- Carries current and motion to the moving contact of a vacuum interrupter: 630 A, 20 kA for 4 s.
- Heights count from its lower end face, breaker closed. Opening moves it down by 13 mm.
- At 0: a copper foil link lies on the end face. An M12 stud clamps it and enters 20 mm; it is tightened with 30 N·m, which may not reach the bellows.
- 18 to 50: a fixed guide, bore 22.4 mm with two flats 18.2 mm apart, the four corners between flats and bore rounded to 3.1 mm.
- 91.5: upper end of the bellows, 30 mm inside. On it lies a 1 mm shield with a 22.1 mm bore.
- 105: seat of the contact cup, bore 16 mm, floor 5 mm. On the floor stands a tube of the same bore, whose vent hole starts 7 mm up.
- Contact force 2,000 N.
- The upper part is in high vacuum, sealed for life.
- 1,800 a year.

Current and vacuum together ask for oxygen-free copper: it conducts best, and doesn't give off gas in the brazing furnace. The stem is turned from bar.

Its shank is 22 mm across and runs in the guide. Two flats 18 mm apart meet those of the guide, which so takes the 30 N·m before it can twist the bellows. They are 70 mm long, because the guide reaches 63 mm up the stem when the contacts are open. Left sharp, their four long edges would cut 0.03 mm into the guide's rounded corners, and the stem would bind. So a chamfer takes 1 mm off each side of these edges; that gives them the 0.1 mm of play that the flats have.

The tapped end is the tightest section that carries the full current: 345 mm² between the flats, less 113 mm² for the M12, leaves 232 mm², or 2.7 A/mm² at 630 A. The thread is 23 mm deep, so the stud can't bottom. Only this end is silvered, for the foil link.

From 92.5 to 105 mm a collar of 30 mm locates the shield below and gives the contact cup a broad seat above. The 15.9 mm spigot leaves a thin gap for braze. It is 12 mm long and stops just where the tube's vent begins.

CAD program (CadQuery, mm):

```python
"""Moving stem."""

import cadquery as cq


def tap_drill(d):
    return round(d - COARSE[d], 1)


SIDES = (-1, 1)
COARSE = {3: 0.5, 4: 0.7, 5: 0.8, 6: 1, 8: 1.25, 10: 1.5, 12: 1.75}  # pitches
CONTACT_Z = 435
CONTACT_T = 4
CUP_H = 16
CUP_FLOOR = 5
SPIGOT_D = 16
BOTTLE_Z = 350
SPIGOT_L = CUP_FLOOR + 7
LID_H = 10
LID_T = 1.5
LID_HOLE = 30
BOTTLE_FOOT = BOTTLE_Z - LID_H
STEM_D = 22
STEM_Z = 310
STEM_FLATS = 18
STEM_FLAT_L = 70
STEM_CHAMFERS = 20.5  # across opposite chamfers on the flats' long edges
STEM_CHAMFER_TURN = 19  # degrees from flat to chamfer; takes 1 off each side of the edge
BELLOWS_L = 60
BELLOWS_Z = BOTTLE_FOOT + LID_T
STEM_COLLAR = BELLOWS_Z + BELLOWS_L + 1
STEM_THREAD = 23


def lathe(points):
    """A half section (radius, z) revolved about Z."""
    return cq.Workplane("XZ").polyline(points).close().revolve(360, (0, 0), (0, 1))


def stepped(start, *steps, edge=0.5):
    """A turned piece from z = start; each step is (diameter, z at its end). Both ends are chamfered."""
    points, z = [], start
    for d, end in steps:
        points += [(d / 2, z), (d / 2, end)]
        z = end
    first, last = points[0][0], points[-1][0]
    return lathe([(0, start), (first - edge, start), (first, start + edge), *points[1:-1], (last, z - edge), (last - edge, z), (0, z)])


def tapped(d, depth):
    """The stock to cut away for a blind thread, up from the origin; the tap drill goes two pitches deeper."""
    core, floor = tap_drill(d) / 2, depth + 2 * COARSE[d]
    return lathe([(0, 0), (d / 2, 0), (d / 2, depth), (core, depth), (core, floor), (0, floor + 0.6 * core)])


def two_flats(d, flats, length):
    """The stock to cut away for two flats that face x, from z = 0 on."""
    return (
        cq.Workplane("XY")
        .pushPoints([(s * (flats + d) / 2, 0) for s in SIDES])
        .rect(d, d)
        .extrude(length)
    )


collar, shoulder = STEM_COLLAR - STEM_Z, CONTACT_Z - CONTACT_T - CUP_H - STEM_Z
stem = (
    stepped(0, (STEM_D, collar), (LID_HOLE, shoulder), (SPIGOT_D - 0.1, shoulder + SPIGOT_L))
    .cut(two_flats(STEM_D, STEM_FLATS, STEM_FLAT_L))  # they keep the bellows from twisting
    .cut(tapped(12, STEM_THREAD))
)
for s in SIDES:  # the chamfers clear the rounded corners of the guide
    stem = stem.cut(two_flats(STEM_D, STEM_CHAMFERS, STEM_FLAT_L).rotate((0, 0, 0), (0, 0, 1), s * STEM_CHAMFER_TURN))

result = stem
```
